Three cables enter a saw's control enclosure from below through this end wall, which closes a channel of 2 mm stainless 304 and is joined to it watertight. The channel is 136 mm wide inside, 76 mm deep from its floor to the mouth, with a 2 mm radius in its inner corners; one of its sides lies against the saw's head, and the cables run on down close to that side. Each cable has an M16 gland with a nut inside, 22 mm across flats, and a circuit board's parts reach 35 mm up from the channel's floor right behind the wall. The outside gets hot water and detergent every day; 1,000 a year.

A flat plate that drops inside the channel can be welded along three edges from outside. It is 136 x 76 mm, laser cut from 2 mm stainless 304 like the channel, so the two melt evenly in the weld. Its two floor corners are rounded to 2 mm to sit in the channel's bends.

The three holes are 16.2 mm for M16 glands. A 22 mm nut measures 25.4 mm over its corners, so the holes stand 26 mm apart and each nut can just turn past its neighbour. They are grouped towards the head, at 18, 44 and 70 mm from that edge, which gives the cables a short way down. The first nut still clears the channel's side by 5 mm.

They lie 53 mm above the floor. The nuts then end about 40 mm up, 5 mm over the board's parts, and stay 10 mm below the mouth.

The part in CadQuery (millimetres):

```python
"""Gland plate.

y counts from the outside of the channel's floor, 2 mm below the plate's edge;
x counts from the plate's middle, with the saw's head at -X.
"""

import cadquery as cq

BOX = (140, 184, 78)
BOX_T = 2
GLAND_X = (24, -2, 50)
GLAND_DEPTH = 55


def make_box_end():
    (w, _, h), t = BOX, BOX_T
    return (
        cq.Workplane("XY", origin=(0, t, 0))
        .box(w - 2 * t, h - t, t, centered=(True, False, False))
        .edges("|Z and <Y")
        .fillet(t)
    )


plate = (
    make_box_end()
    .copyWorkplane(cq.Workplane("XY"))
    .pushPoints([(-x, GLAND_DEPTH) for x in GLAND_X])
    .circle(16.2 / 2)
    .cutBlind(BOX_T)
)

result = plate
```
